A drone's camera tilts between a motor on one side and a free bearing on the other. This is the axle for the free side, and the camera's cable has to pass through it.

Distances are along the tilt axis from the lens axis. The camera housing ends at 10.3 mm; its two halves, drawn together by two 1.2 mm screws on each side, clamp on a round seat, 4.0 mm across in the front half and 4.1 mm in the rear half, from 8.7 mm to that face. The ball bearing is 4 x 7 x 2 mm and its inner ring lies from 11.7 to 13.7 mm. The inner ring is 5.0 mm across outside; the outer ring is 6.0 mm inside, and so is the hole beside it in the arm that holds the bearing. The ring must be held off the housing, and nothing may touch the outer ring. The cable's plug is 2.4 x 1.0 mm in section; after it, a nylon bush 3.15 mm across goes in.

A finger may push the camera with 10 N, half of it on this side. Both diameters must run true, or the picture trembles. 100,000 a year.

Running true decides the process: both journals are turned from bar in one chucking. Free-cutting brass C360 suits this short, thin-walled piece.

The bore is 3.2 mm. It takes the bush, and the plug, whose diagonal is 2.6 mm. The walls are then 0.4 mm. With 5 N at the bearing's middle, 2.4 mm from the housing, the stress is 12 / 3.58 = 3.4 MPa, so the thin wall is ample for the finger. The clamp is the harder load. Without its seat, the clamped ring, 1.5 mm long and 1.8 mm in mean radius, would reach 0.318 x 22 x 1.8 / 0.04 = 315 MPa at 22 N across it, about where half-hard C360 yields, and the screws can pull more. Only the seat holds it in shape, and not all round: the front half fits closely, but the rear half is 0.1 mm wider and presses first along a line, where the wall can flatten. Before the screws' torque is set, clamp sample axles without the bush and check that a 3.15 mm pin still passes.

The clamped end is 4.0 mm across and 1.5 mm long. A 5.0 mm collar fills the gap from 10.3 to 11.7 mm: it stops on the housing, sets the inner ring's place and stays clear of the outer ring. The bearing's journal is 3.975 mm, so the ring slides on without force and is bonded. It ends at 13.6 mm, just inside the ring, with a 0.15 mm chamfer to start it.

The model, in CadQuery:

```python
"""Idler axle. Hollow for the camera's cable. z runs along the tilt axis, from the lens axis toward the bearing."""

import cadquery as cq

CAMERA_HALF = 10.3
IDLER_X = 11.7
AXLE_D, AXLE_JOURNAL, AXLE_POINT, AXLE_BORE, AXLE_COLLAR, AXLE_SPAN = 4.0, 3.975, 0.15, 3.2, 5.0, (8.8, 13.6)  # the inner ring slides on and is bonded

(start, end), r, journal = AXLE_SPAN, AXLE_D / 2, AXLE_JOURNAL / 2
axle = (
    cq.Workplane("XZ")
    .polyline([(AXLE_BORE / 2, start), (r, start), (r, CAMERA_HALF), (AXLE_COLLAR / 2, CAMERA_HALF), (AXLE_COLLAR / 2, IDLER_X), (journal, IDLER_X),
               (journal, end - AXLE_POINT), (journal - AXLE_POINT, end), (AXLE_BORE / 2, end)])
    .close()
    .revolve(360, (0, 0), (0, 1))
)

result = axle
```
